- Visible neck of an indoor robot: hides the bearings and keeps dust and fingers out while the head turns above it. It carries nothing.
- Datum: top of the steel neck plate, on the neck's axis.
- It stands in a bonded foot ring with a bore of 110.2, 5 high, which is screwed to the plate.
- The torso closes round its lower part: the collar has a bore of 110.5 and ends 52 above the datum. What lies below that is hidden and out of reach.
- Inside: stops and sensor, out to radius 47.
- The head's opening is 114 across, with its rim about 100 above the datum. It should overlap the neck. A plate that turns with the head lies at 116.
- At the rear, 16 up, a 3 mm lead must come out with its plug, 8.6 across corners.
- Painted white like the chest. 120 a year.

A round cover with no load and straight sides is a length of pipe. I saw it from ABS pipe of 110 × 3, drill one hole and paint it. A mould would add nothing.

The 110 outside fits the foot ring with 0.1 of room for adhesive, and leaves 2 to the head's opening, so the head turns free. It passes the torso's collar with 0.25 all round. Inside, 104 clears the stops and the sensor by 5.

The length is 111. That reaches about 11 past the rim of the head's opening, so there is no straight way in for dust, and stays 5 under the plate that turns with the head.

The hole for the lead is 13 wide, 16 up at the rear. It passes the plug, so the sensor's lead can be threaded through already made up. A finger could pass it too, but it lies inside the torso, below the collar.

The model, in build123d:

```python
"""Neck sleeve."""

from build123d import *

WALL = 3
SHOULDER_Z = 1092
NECK_R = 55
NECK_TOP = 1274
CROSSBAR = 25
ARM_PLATE_T = 6
MAST_TOP = SHOULDER_Z + ARM_PLATE_T + CROSSBAR
TOP_PLATE_T = 6
NECK_PLATE_T = 4
NECK_LIFT = 30
NECK_Z = MAST_TOP + TOP_PLATE_T + NECK_LIFT + NECK_PLATE_T  # the neck plate's upper face
HOME_LEAD_Z = 16
HOME_LEAD_D = 13
CUT = Mode.SUBTRACT


def facing(point, way, x_dir=None):
    """A place whose z axis points that way."""
    return Plane(origin=point, x_dir=x_dir, z_dir=way).location


def ring(outer, inner, length):
    with BuildPart() as solid:
        with BuildSketch():
            Circle(outer / 2)
            if inner:
                Circle(inner / 2, mode=CUT)
        extrude(amount=length)
    return solid.part


with BuildPart() as sleeve:
    add(ring(2 * NECK_R, 2 * (NECK_R - WALL), NECK_TOP - NECK_Z))
    with Locations(facing((0, NECK_R, HOME_LEAD_Z), (0, 1, 0))):  # way out for the home switch's lead
        Cylinder(HOME_LEAD_D / 2, 4 * WALL, mode=CUT)

result = sleeve.part
```
